An underwater vehicle's side frame ends in open aluminium tubes, and a collecting basket is bolted through them. Each end needs a filler.

- The tube is 31.75 mm outside and 25.4 mm inside, before the frame is powder coated. The coat reaches into the open ends.
- Two M6 bolts cross it on its diameter, 18 mm and 52 mm from its end, through 6.6 mm holes.
- Fully tightened bolts must not flatten the tube.
- The open end must be covered, with no sharp edge for hands or nets. It need not be watertight.
- It works in sea water, beside aluminium.
- It goes in by hand from the end.
- Ten a year.

The bolts squeeze the tube across its diameter, so the filler has to be solid where they pass. I turn it from 6061-T6 bar, which suits the aluminium tube in sea water, and powder coat only its head.

The body is 25.1 mm across. That leaves 0.15 mm all round in a bare 25.4 mm bore, enough to slide in by hand, yet the tube wall meets the core before it can flatten noticeably. Powder is 0.06 to 0.1 mm thick, and on both body and bore it would take 0.12 to 0.2 mm of that play. So the body is masked and stays bare: the bore's coat alone leaves 0.05 to 0.09 mm all round, and the core still slides in. If the coated mouth measures under 25.2 mm, the powder is scraped out of it. The body is not turned smaller, as that would let the bolts flatten the tube further. It reaches 64 mm into the tube, 12 mm past the centre of the second bolt. A 1 mm chamfer leads it in.

A 4 mm head of the tube's own 31.75 mm diameter covers the end and sets the depth. Its rim has a 2 mm chamfer for hands and nets. Two 6.6 mm cross holes are drilled in a jig, 18 and 52 mm from the head's seat. The bolts then hold the core, so it needs no other fixing.

The model, in build123d:

```python
"""Hoop core. Closes the tube, and keeps the basket's bolts from crushing it."""

from collections import namedtuple
from math import hypot
from build123d import *

X = Vector(1, 0, 0)
Z = Vector(0, 0, 1)
O = Vector(0, 0, 0)
TUBE_D = 31.75
TUBE_WALL = 3.175
TUBE_R = TUBE_D / 2
HOOP_NOSE_Y = -300
BASKET_BOLT_Y = (-248, -282)
CLEAR = {2: 2.4, 3: 3.4, 4: 4.5, 5: 5.5, 6: 6.6, 8: 9}
Bore = namedtuple("Bore", "at along d depth size thread pitch sink counter ream", defaults=(0, 0, 0, 0, None, False))


def plain(at, along, d, depth, **more):
    """A drilled hole; depth is that of its full diameter."""
    return Bore(Vector(at), Vector(along).normalized(), d, depth, **more)


def at(origin=O, z=Z, x=None):
    """A place: its origin, its z axis and, where it matters, its x axis."""
    return Location(Plane(Vector(origin), x_dir=x, z_dir=z))


def chamfered(points):
    """The corners of an outline; a third number chamfers that corner."""
    out = []
    for before, p, after in zip(points[-1:] + points[:-1], points, points[1:] + points[:1]):
        if len(p) == 2:
            out.append(p)
            continue
        for q in (before, after):
            share = p[2] / hypot(q[0] - p[0], q[1] - p[1])
            out.append((p[0] + (q[0] - p[0]) * share, p[1] + (q[1] - p[1]) * share))
    return out


def outline(points, plane=Plane.XY, radius=0):
    """A closed sketch through the points, with rounded corners if a radius is given."""
    points = chamfered(list(points))
    if sum(a[0] * b[1] - a[1] * b[0] for a, b in zip(points, points[1:] + points[:1])) < 0:
        points.reverse()
    with BuildSketch(plane) as sketch:
        Polygon(*points, align=None)
        if radius:
            fillet(sketch.vertices(), radius)
    return sketch.sketch


def turn(*points, mode=Mode.ADD):
    """Revolves a half section of (radius, z) about z."""
    revolve(outline(points, Plane.XZ), Axis.Z, mode=mode)


def drill(bores):
    """Cuts the holes, each with its drill point, thread, countersink and counterbore."""
    cutters = []
    for b in bores:
        side = [(b.d / 2, -b.depth), (0, -b.depth - 0.3 * b.d)]
        if b.size:
            side = [(b.size / 2, 0), (b.size / 2, -b.thread), (b.d / 2, -b.thread), *side]
        elif b.sink:
            side = [(b.sink / 2, 0), (b.d / 2, (b.d - b.sink) / 2), *side]
        elif b.counter:
            side = [(b.counter[0] / 2, 0), (b.counter[0] / 2, -b.counter[1]), (b.d / 2, -b.counter[1]), *side]
        else:
            side = [(b.d / 2, 0), *side]
        half = Face(Wire.make_polygon([(r, 0, z) for r, z in [(0, 0), *side]]))
        cutters.append(Solid.revolve(half, 360, Axis.Z).moved(at(b.at, -b.along)))
    add(cutters, mode=Mode.SUBTRACT)


HOOP_CORE_L = 64
HOOP_CORE_HOLES = [plain((TUBE_R, 0, HOOP_NOSE_Y - y), -X, CLEAR[6], TUBE_D + 1) for y in BASKET_BOLT_Y]

r = TUBE_R - TUBE_WALL - 0.15
with BuildPart() as part:
    turn((0, -HOOP_CORE_L), (r, -HOOP_CORE_L, 1), (r, 0), (TUBE_R, 0), (TUBE_R, 4, 2), (0, 4))
    drill(HOOP_CORE_HOLES)

result = part.part
```
